Between the hand lever of a chest's toggle latch and the two lids it holds down there must be a link that stays tight although the plastic stack varies by 1.5 mm either way and creeps. From the lever's pin (up, and outward from the chest), it hooks into holes 36.5 mm below the pin, in lever walls whose outer faces are 21 mm either side of the middle, and lies on lid shelves 83.5 mm above and 12 mm inboard, which together reach 28.5 mm either side and have a raised lip outside. A strap of 1 mm steel is crimped round the link's two legs, from the pin's height to 28 mm above it, and keeps them from spreading. The pin's heads reach 32 mm either side and guard ribs start at 43 mm; the pull should stay between about 130 and 360 N, in wet vans, and 200,000 are needed a year.

A straight steel link would hardly stretch, so 1.5 mm of tolerance would leave it slack or impossible to close. I bend the bail from 2.8 mm spring steel wire and crank it: the legs rise to a knee 68 mm above the pin and 5 mm outside it, then turn inward past the ends of the lids' lip to the top bar. Under load the knees open like a spring. They are formed 12 degrees further than they sit when shut, which gives 3.7 mm of take-up. As the strap keeps the legs from spreading, only the knees and the wire's lower ends give. In 3.5 mm wire that would be, by my estimate, 1 mm for every 150 N, and the bail would pull about 555 N when shut and 780 N at the tight end of the tolerance, far above 360 N. Stiffness goes with the fourth power of the diameter, so 2.8 mm wire leaves about 61 N per mm: 227 N when shut, and 135 to 320 N over the tolerance; that is to be measured. I ask the lever's designer to bring its holes down from 3.8 to 3.1 mm, and the strap's designer to close its curls round 2.8 mm wire instead of 3.5 mm.

The legs run 35.5 mm either side of the middle, which leaves 2.1 mm to the pin's heads, 1.1 mm where the strap lies between, and more to the guards. Their ends turn inward to 9 mm, deep enough to stay in the lever's walls. All bends have an 8 mm radius, so one tool on the wire former makes them. The wire is zinc plated against the wet, then baked so that hydrogen doesn't make it brittle.

The model, in CadQuery:

```python
"""Bail. Cranked, so that it stretches like a spring as the lever passes over centre. Drawn as it sits when shut; the free knees are bent 12 degrees further."""

import cadquery as cq

POST_Z = 373
SHELF_Z = POST_Z + 3
LATCH_Z = 292.5
WIRE_D, WIRE_R, BAIL_X, BAIL_END_X = 2.8, 8, 35.5, 9  # thicker wire would pull too hard on the lids
BAIL_PIVOT, BAIL_KNEE = (0, -36.5), (5, 68)
BAIL_PULL = 0.2
BAIL_TOP = (-12, SHELF_Z + WIRE_D / 2 - BAIL_PULL - LATCH_Z)  # its line of pull passes 3.6 inside the pin
BAIL_HALF = [(BAIL_END_X, *BAIL_PIVOT), (BAIL_X, *BAIL_PIVOT), (BAIL_X, *BAIL_KNEE), (BAIL_X, *BAIL_TOP)]
BAIL_PATH = BAIL_HALF + [(-x, y, z) for x, y, z in reversed(BAIL_HALF)]

path = cq.Wire.makePolygon([cq.Vector(*p) for p in BAIL_PATH]).fillet(WIRE_R)
bail = cq.Workplane("YZ", origin=BAIL_PATH[0]).circle(WIRE_D / 2).sweep(path)

result = bail
```
